This part closes the open underside of a silicone chamber body, and together they form a bar that curls a finger. Heights are from the bar's underside, lengths from its inlet end.

- Chambers: eleven, each 5 x 17.4 mm in plan, every 9 mm from 14 mm on, with a 2 mm wide gas channel along the middle that must stay open.
- The body is 17.4 mm high and, with its cloth, 20.4 mm wide. With its end plug it is 116 mm long.
- A cloth strip, 18 x 0.5 mm with 2 mm holes, lies bare in the underside. Cloth hoops 0.3 mm thick run over it and up both sides of the body.
- Pressure is 1.4 bar, 2.1 in the proof test. The hoops carry the load across the seam.
- Skin and clothing must stay out of the 1 mm slots between chambers.
- The bed on the hand is 29 mm wide.
- Yearly need: 50.

Silicone bonds to the silicone body with a fresh layer of itself, so I cast the strip in that material, directly over the sewn cloth.

The floor is 2.3 mm thick, which leaves 1.5 mm of silicone above the hoops. Eleven pads rise 1 mm into the chambers with 0.1 mm all round for the bond. They locate the body and turn a plain butt seam into a lap. A 2 mm groove through the pads keeps the channel open.

Two flanks, 0.8 mm thick, rise to 20 mm and cover the slots at the bar's sides. They are a second pour of 10 Shore A and lie loose against the chambers, so they hardly resist the curl. The floor is the harder 30 Shore A. The strip is 22 mm wide, well inside the bed.

The slots also run open across the back of the body, and there the flanks alone would leave them bare: 1 mm wide when the bar is straight, and wider in the curl. So I close the back with a cover of light knit, 116 mm long, 31 mm wide and 0.4 mm thick, that stretches to twice its length. It is cut as a piece of its own, and drawn in place over the lapped hoops with its two lines of glue, which join it to the strip as one solid. It goes on last, when the hoops are lapped and the bar has passed its proof test, and is glued 4 mm down the outside of each flank with the flanks' own silicone. Across the back it stays unglued, so that it can stretch over the slots. With 0.1 mm of glue under the knit on each side, the bar is 23 mm wide, which still leaves 6 mm in the bed. Over the hoops' laps it is 20.8 mm high.

CAD program (CadQuery, mm):

```python
"""Base strip. Two pours. The floor is of the chamber body's silicone, and its pads locate that body and make the seam a lap.
The flanks, of 10 Shore A, lie loose on the chambers and keep skin and cloth out of the slots from the sides.
A knit cover keeps them out from the back. It is drawn in place, but the strip is cast without it: it is glued to the outside of the flanks once the hoops are lapped.
The bar stands on its inlet end: lengths run along z from there, and heights along y from the underside."""

import cadquery as cq

BAR_L, STRIP_W, BAR_H = 116, 22, 20
STRIP_T, FLANK_T = 2.3, 0.8  # the base strip's flanks are the smooth sides of the bar
STRIP_PAD = 1  # its pads reach into the chambers
BAR_W = STRIP_W - 2 * FLANK_T
TAPE_T, TAPE_R, BOND = 0.3, 0.5, 0.1  # thin cloth, the inside radius of its folds, and a line of fresh silicone
TIGHT_R = TAPE_T  # a fold that is drawn tight round an edge
BODY_W = BAR_W - 2 * TAPE_T
CHAMBERS, CHAMBER_PITCH, CHAMBER_FIRST = 11, 9, 14
CHAMBER_WALL = 1.2
CHANNEL_W = 2
SLOT_W = 2 * TAPE_R
SLOTS = [CHAMBER_FIRST + (k + 0.5) * CHAMBER_PITCH for k in range(CHAMBERS - 1)]
CHAMBER_L = CHAMBER_PITCH - SLOT_W - 2 * (TAPE_T + CHAMBER_WALL)
HOOP_W, HOOP_SPINE = 6, 4  # cloth right round each chamber
PLUG_HEAD = 2
BODY_L = BAR_L - PLUG_HEAD
LIMITER_W, LIMITER_T = 18, 0.5
KEY_D, KEY_ROWS = 2, 14  # two rows of holes in the strain limiter, between the hoops, by which the silicone keys into it
COVER_T, COVER_DOWN = 0.4, 4  # the knit over the bar's back, and how far it reaches down the outside of each flank


def make_pads(inset):
    """One in each chamber, parted by the channel."""
    channel = cq.Workplane("XY").box(CHANNEL_W, 2 * BAR_H, BAR_L, centered=(True, True, False))
    return (
        cq.Workplane("ZX", origin=(0, STRIP_T, 0))
        .pushPoints([(CHAMBER_FIRST + k * CHAMBER_PITCH, 0) for k in range(CHAMBERS)])
        .rect(CHAMBER_L - 2 * inset, BODY_W - 2 * (CHAMBER_WALL + inset))
        .extrude(STRIP_PAD)
        .edges("|Y")
        .fillet(1 - inset)
        .cut(channel)
    )


def folded(width, bottom, top, length, radius=TAPE_R, thick=TAPE_T):
    """A thin cloth that is folded round a block of this width, between these heights."""

    def block(grow):
        return (
            cq.Workplane("XY")
            .center(0, (bottom + top) / 2)
            .rect(width + 2 * grow, top - bottom + 2 * grow)
            .extrude(length)
            .edges("|Z")
            .fillet(radius + grow)
        )

    return block(thick).cut(block(0))


def make_hoop_cloth():
    """Woven polyester, sewn onto the strain limiter. Each hoop closes round a chamber and its floor, and carries the pressure past their seam."""
    # the first and the last hoop reach to the ends, round inlet and plug
    hoops = folded(BODY_W, LIMITER_T + TAPE_T, BAR_H - TAPE_T, BODY_L, TIGHT_R)
    spine = cq.Workplane("XY").box(HOOP_SPINE, 2 * STRIP_T, BAR_L, centered=(True, True, False))
    gaps = (
        cq.Workplane("ZX", origin=(0, -BAR_H, 0))
        .pushPoints([(z, 0) for z in SLOTS])
        .rect(CHAMBER_PITCH - HOOP_W, 2 * BAR_W)
        .extrude(3 * BAR_H)
        .cut(spine)
    )
    return hoops.cut(gaps)


def limiter_keys():
    return [(z, side * KEY_ROWS / 2) for side in (-1, 1) for z in SLOTS]


def make_strain_limiter():
    return (
        cq.Workplane("ZX")
        .moveTo(BODY_L / 2, 0)
        .rect(BODY_L, LIMITER_W)
        .pushPoints(limiter_keys())
        .circle(KEY_D / 2)
        .extrude(LIMITER_T)
    )


def make_back_cover():
    """Light knit over the lapped hoops. It is glued to the outside of the flanks only, and stretches freely over the slots."""
    top, end = BAR_H + TAPE_T + BOND, BAR_H - COVER_DOWN
    below = (
        cq.Workplane("XY")
        .box(2 * STRIP_W, 2 * BAR_H, BAR_L, centered=(True, True, False))
        .translate((0, end - BAR_H, 0))
    )
    return folded(STRIP_W + 2 * BOND, 0, top, BAR_L, thick=COVER_T).cut(below)


strip = (
    cq.Workplane("XY")
    .box(STRIP_W, BAR_H, BAR_L, centered=(True, False, False))
    .edges("|Z and >Y")
    .fillet(FLANK_T / 2)
    .cut(
        cq.Workplane("XY")
        .box(BAR_W, BAR_H, BAR_L, centered=(True, False, False))
        .translate((0, STRIP_T, 0))
    )
    .union(make_pads(BOND))
    .cut(make_strain_limiter())
    .cut(make_hoop_cloth())
)
for side in (-1, 1):  # the glue between flanks and cover
    strip = strip.union(
        cq.Workplane("XY")
        .box(BOND, COVER_DOWN - FLANK_T / 2, BAR_L, centered=(True, False, False))
        .translate((side * (STRIP_W + BOND) / 2, BAR_H - COVER_DOWN, 0))
    )

result = strip.union(make_back_cover())
```
